Inside a firefighting robot's hull, one straight line carries the supply water from the tail to the bend under the water cannon. Please design it. It carries 115 L/s of water or foam at 10 bar, is tested at 24 bar, and is often left wet.

Measure from its front end, where it meets a bend of 114.3 mm outside and 106.3 mm bore, end to end. At the tail it enters a flange socket 116.1 mm wide, whose floor is at 1,555 mm. On the way it passes three 8 mm ribs with 118 mm holes, starting at 435, 985 and 1,475 mm, and is held to them.

At 205 mm two fittings branch off, each with a 21.8 mm spigot 4 mm long: one straight up, the other 60° from straight down, toward the robot's left. We need 60 a year.

The bend and the socket settle the outside diameter, so the choices left are wall and material. Foam and standing water rule out bare carbon steel inside a line nobody can repaint. I take 304 stainless pipe, 114.3 × 4 mm, which also matches the bend's bore without a step.

At 24 bar the hoop stress is 2.4 × 106.3 / (2 × 4) = 32 MPa. Beside a branch hole it may be three times that, about 96 MPa, which 304 still carries. At 115 L/s the water runs at 13 m/s.

The pipe is sawn to 1,555 mm, so it stands on the socket's floor. Two 22 mm holes at 205 mm take the spigots with 0.2 mm of play for welding. The 4 mm wall is as deep as the spigots are long, so they end about flush with the bore. There are no bends or upsets: it has to slide through all three ribs from one end.

The model, in CadQuery:

```python
"""Water main. Its front end is at y = 265 and its tail end at y = 1820, so take 265 from y to get the brief's lengths. The pipe's axis is z = 0; z points up, and x to the robot's left."""

import cadquery as cq

TAIL_Y = 1812
DECK_Z = 460
PIPE_D, PIPE_WALL, PIPE_Z, ELBOW_R = 114.3, 4, 316, 152
FLANGE_SEAT = PIPE_Z + ELBOW_R - DECK_Z
SPRAY_Y = 470
DRAIN_LEAN = 60
SLEW_Y = 113


def holes(body, places, d, depth, above=1.0):
    """Drills down the z axis of each place."""
    for place in places:
        drill = cq.Workplane(cq.Plane(place)).workplane(offset=-depth).circle(d / 2).extrude(depth + above)
        body = body.cut(drill)
    return body


SPRAY_SOCKETS = [
    cq.Location((0, SPRAY_Y, 0), (0, 1, 0), turn) * cq.Location((0, 0, PIPE_D / 2))
    for turn in (0, 180 - DRAIN_LEAN)
]  # the lower one drains the waterway, inside the hull

part = (
    cq.Workplane("XZ", origin=(0, SLEW_Y + ELBOW_R, 0))
    .circle(PIPE_D / 2)
    .circle(PIPE_D / 2 - PIPE_WALL)
    .extrude(SLEW_Y + ELBOW_R - TAIL_Y - FLANGE_SEAT)
)
result = holes(part, SPRAY_SOCKETS, 22, 10)
```
